Focus on our drop-measuring instrument is set by finger, through a screw that pushes the lens carriage along a level slide. Please design that screw. Zero is midway between the slide's end blocks, and x points to the knob.

- Nut: brass, M6 x 1. It works between x = -49 and 17 mm.
- Bearings: plastic bushes of 4 mm bore, from 50 to 60 mm on either side of zero. Steel shims in front of them take the thrust, with faces at x = ±49.5. The fitter trims the end play by shifting one block.
- Knob: 4 mm bore, 11 mm deep, starting at x = 64.5. Its M2.5 set screw bears at x = 69.5. The knob has to come off again for service.

Thrust is about 4 N. The carriage must stay in focus when its cable tugs lightly. The room is clean, and only a film of grease is allowed. 200 a year.

Stainless steel 304 suits a screw that gets no more than a film of grease in a clean room. It is turned from bar in one piece, 134.5 mm long.

The M6 x 1 thread runs from shoulder to shoulder. Its slope is 1 / (π x 5.35) = 0.06. Friction of steel on brass is roughly 0.15, so a pull on the carriage cannot turn the screw.

The shoulders stand 98.96 mm apart between shims 99 mm apart. That leaves 0.04 mm in all, which the fitter can close by shifting a block. Both journals are 3.96 mm, for 0.04 mm of play in the bushes.

The far journal ends level with its bush at x = -60. The other goes on to x = 74.5, which puts 10 mm of it in the knob and leaves 1 mm at the bottom of the bore. There a flat about 0.5 mm deep and 9 mm long takes the set screw. The mark it leaves stays below the round, so the knob still slides off.

The model, in build123d:

```python
"""Focus lead screw. It stands upright here: the brief's x is z in this program, with the same zero and the knob's end up."""

from types import SimpleNamespace as Sizes
from build123d import *

SMALL = dict(block_h=12, axis=6, gap=0.5, top=12.5, rod=6, rod_in=11, rod_screw=(2.5, 3), rod_side=1, bush=(6, 8, 10), screw=6, pitch=1, lead=1, nut=(9, 16), bearing=(4, 5.5, 10),
             flange=8, shim=(4, 8), block_m=4, block_screw=12, block_sink=4.5, knob=(9, 18), stub=10, knob_m=2.5, knob_screw=3, knob_at=5, mount_m=4, load_depth=0)
FOCUS = Sizes(length=128, width=50, bed=6, block_l=15, carriage_l=48, pad=2.5, rod_y=17.5, block_y=9.5, mount=(18, 9), load=(12, 9), shoe_side=0, **SMALL)
FLAT, FLAT_FROM = 0.5, 1  # depth of the flat under a knob's set screw, and where it begins inside the knob
KNOB_GAP = 0.5
END_PLAY = 0.02
FLANGE_T, SHIM_T, THRUST_SINK = 1, 0.5, 2  # its shoulders bear on steel shims and the flanges of dry bushes, sunk in the end blocks
RUN = 0.04
CHAMFER = 0.5
JOURNAL_CHAMFER = 0.3


def span(size):
    return size if isinstance(size, tuple) else (-size / 2, size / 2)


def block(x, y, z, mode=Mode.ADD):
    """A box; each size is (from, to), or a length about zero."""
    (x0, x1), (y0, y1), (z0, z1) = (sorted(span(size)) for size in (x, y, z))
    with Locations((x0, y0, z0)):
        Box(x1 - x0, y1 - y0, z1 - z0, align=Align.MIN, mode=mode)


def outline(points, plane=Plane.XZ):
    """A sketch through corner points; on XZ, the half section (r, z) of a turned piece."""
    turn = sum(a[0] * b[1] - b[0] * a[1] for a, b in zip(points, [*points[1:], points[0]]))
    with BuildSketch(plane) as sketch:
        Polygon(*(points if turn > 0 else points[::-1]), align=None)
    return sketch.sketch


def room(s):
    """From the middle to an end block."""
    return s.length / 2 - s.block_l


def screw_shoulder(s):
    """From the middle of a lead screw to a shoulder."""
    return room(s) + THRUST_SINK - FLANGE_T - SHIM_T - END_PLAY


s = FOCUS

r, journal, shoulder = s.screw / 2, (s.bearing[0] - RUN) / 2, screw_shoulder(s)
tail, nose = FLANGE_T - THRUST_SINK - room(s) - s.bearing[2], s.length / 2 + KNOB_GAP + s.stub
with BuildPart() as screw:
    revolve(outline([(0, tail), (journal - JOURNAL_CHAMFER, tail), (journal, tail + JOURNAL_CHAMFER), (journal, -shoulder), (r - CHAMFER, -shoulder), (r, CHAMFER - shoulder),
                     (r, shoulder - CHAMFER), (r - CHAMFER, shoulder), (journal, shoulder), (journal, nose - JOURNAL_CHAMFER), (journal - JOURNAL_CHAMFER, nose), (0, nose)]))
    block((-r, FLAT - s.bearing[0] / 2), s.screw, (nose - s.stub + FLAT_FROM, nose), Mode.SUBTRACT)

result = screw.part
```
